A turning gripper's body has a T-slot up its front, and this part fills it. It holds two 4 mm wide position switches, closes off the room behind, and carries the mark against which the head's scale is read.

Heights run from the body's underside, depths from the turning axis. The body's front face is 21 in front of the axis. The slot is 15.6 wide behind a 14 mm mouth, from 20.1 to 13.6 in front of the axis, and 37.5 high. The switches lie in channels 4.2 wide, 3.9 either side of centre, 12.9 in front of the axis. Each comes with a holder that needs a lip to be jacked against by the switch's set screw.

Up to 12.5 the slot breaks into a round room where a disc of 10 mm radius turns. A plate below closes the room, with a round step 31.9 in diameter and 1 high. Only hand forces act. Needed: 1,500 a year, with no screws if possible.

Acetal, injection moulded, suits a part full of windows and grooves that must slide into a slot. The guide is 15.4 wide, 0.1 clear of the slot on each side, with half a degree of draft.

Two windows take the switches. Below a step at 14.8 each is 5.8 wide, so the holder goes straight in. Above it the window narrows to 4.9, and the holder slides up behind the lips this leaves, 3.4 deep.

The lower back reaches in to 9.8 from the axis and is hollowed to a radius of 10.4, so it shuts the room and clears the disc. The same block does the fastening: it stands on the plate's step and under the room's roof, with 0.2 of play, so no screw is needed. The switch channels run on down this back, where the body has no floor left to carry them. A raised pointer, 0.2 high, stays below the body's front face.

The model, in CadQuery:

```python
"""Switch guide."""

import math

import cadquery as cq

DRAFT = 1
FRONT = -21
SLOT_LIP = 0.9
SLOT_FLOOR = -13.6
CHANNEL_W, CHANNEL_X, CHANNEL_Y = 4.2, 3.9, -12.9
LEVER_ROOM_H = 12.5
GUIDE_W, GUIDE_PLAY, GUIDE_Z0, GUIDE_Z1 = 15.4, 0.1, 0.5, 34.3
GUIDE_BAR, GUIDE_STEP_Z, GUIDE_TOE = 2.2, 14.8, 3
GUIDE_RIB, GUIDE_WALL = (1.8, 2.8), (1, 1.4)  # plain, and with the lips above the step
GUIDE_LIP_DEPTH = 3.4  # the holder that comes with each switch goes in below the step and slides up behind the lips
GUIDE_BACK, GUIDE_BACK_R = -9.8, 10.4  # wall that shuts the round room and clears the disc
POINTER_W, POINTER_H, POINTER_T, GUIDE_NOTCH = 2.2, 3.8, 0.2, (2, 0.7)
PILOT_H = 1
SIDES = (-1, 1)

GUIDE_FACE = FRONT + SLOT_LIP + GUIDE_PLAY
GUIDE_PARTING = SLOT_FLOOR - GUIDE_PLAY
GUIDE_BACK_H = LEVER_ROOM_H - PILOT_H - 2 * GUIDE_PLAY
GUIDE_DEPTH = GUIDE_PARTING - GUIDE_FACE


def guide_windows():
    """The two switch windows, wider below the step; drawn on the guide's face."""
    low, high = GUIDE_Z0 + GUIDE_BAR, GUIDE_Z1 - GUIDE_BAR
    (rib0, rib1), (wall0, wall1) = [r / 2 for r in GUIDE_RIB], [GUIDE_W / 2 - w for w in GUIDE_WALL]
    face = cq.Workplane("ZX", origin=(0, GUIDE_FACE, 0))
    # the sloping shoulders of the lower part run on into the upper part
    lower = (
        face.polyline([
            (low, rib0), (low, wall0), (GUIDE_STEP_Z - 1, wall0), (GUIDE_STEP_Z + 1, 2 * wall1 - wall0),
            (GUIDE_STEP_Z + 1, 2 * rib1 - rib0), (GUIDE_STEP_Z - 1, rib0),
        ])
        .close()
        .extrude(GUIDE_DEPTH, taper=DRAFT / 2)
    )
    upper = (
        face.polyline([(GUIDE_STEP_Z - 1, rib1), (GUIDE_STEP_Z - 1, wall1), (high, wall1), (high, rib1)])
        .close()
        .extrude(GUIDE_DEPTH, taper=DRAFT / 2)
    )
    return lower.union(upper).mirror("YZ", union=True)


def holder_grooves():
    """The room behind the lips, in which a switch's holder slides; the switch's set screw jacks it against them."""
    return (
        cq.Workplane("XZ", origin=(0, GUIDE_PARTING, 0))
        .moveTo(GUIDE_RIB[0] / 2, GUIDE_STEP_Z - 1)
        .rect((GUIDE_W - GUIDE_RIB[0]) / 2 - GUIDE_WALL[0], GUIDE_Z1 - GUIDE_BAR - GUIDE_STEP_Z + 1, centered=False)
        .extrude(GUIDE_DEPTH - GUIDE_LIP_DEPTH, taper=DRAFT / 2)
        .mirror("YZ", union=True)
    )


def guide_channels():
    """The body's two switch channels run on, level, down the guide's back."""
    height = LEVER_ROOM_H - GUIDE_Z0 - GUIDE_BAR
    floor = cq.Workplane("XY", origin=(0, 0, GUIDE_Z0 + GUIDE_BAR + GUIDE_PLAY))
    rounds = floor.pushPoints([(side * CHANNEL_X, CHANNEL_Y) for side in SIDES]).circle(CHANNEL_W / 2).extrude(height)
    return rounds.union(
        floor.pushPoints([(side * CHANNEL_X, CHANNEL_Y - CHANNEL_W / 2) for side in SIDES])
        .rect(CHANNEL_W, CHANNEL_W)
        .extrude(height)
    )


guide = (
    cq.Workplane("XZ", origin=(0, GUIDE_PARTING, 0))
    .center(0, (GUIDE_Z0 + GUIDE_Z1) / 2)
    .rect(GUIDE_W, GUIDE_Z1 - GUIDE_Z0)
    .extrude(GUIDE_DEPTH, taper=DRAFT / 2)
)
# the notch has its nominal size at the parting and widens towards the face
flare = GUIDE_DEPTH * math.tan(math.radians(DRAFT / 2))
notch = (
    cq.Workplane("ZX", origin=(0, GUIDE_FACE, 0))
    .center(GUIDE_Z0, 0)
    .rect(2 * (GUIDE_NOTCH[1] + flare), GUIDE_NOTCH[0] + 2 * flare)
    .extrude(GUIDE_DEPTH, taper=DRAFT / 2)
)
guide = guide.cut(notch)

# the back stands on the step of the plate below and under the roof of the round room
back = (
    cq.Workplane("ZX", origin=(0, GUIDE_PARTING, 0))
    .center(PILOT_H + GUIDE_BACK_H / 2, 0)
    .rect(GUIDE_BACK_H, GUIDE_W)
    .extrude(GUIDE_BACK - GUIDE_PARTING, taper=DRAFT / 2)
)
guide = (
    guide.union(back)
    .cut(cq.Workplane("XY").circle(GUIDE_BACK_R).extrude(LEVER_ROOM_H))
    .cut(
        cq.Workplane("XY", origin=(0, GUIDE_FACE + GUIDE_TOE, 0))
        .box(2 * GUIDE_W, GUIDE_W, PILOT_H, centered=(True, False, False))
    )
    .cut(guide_windows())
    .cut(holder_grooves())
    .cut(guide_channels())
)

# pointer for the head's scale
tip = GUIDE_Z1 - 2 * POINTER_T
pointer = (
    cq.Workplane("XZ", origin=(0, GUIDE_FACE, 0))
    .polyline([(0, tip), (-POINTER_W / 2, tip - POINTER_H), (POINTER_W / 2, tip - POINTER_H)])
    .close()
    .extrude(POINTER_T)
)

result = guide.union(pointer)
```
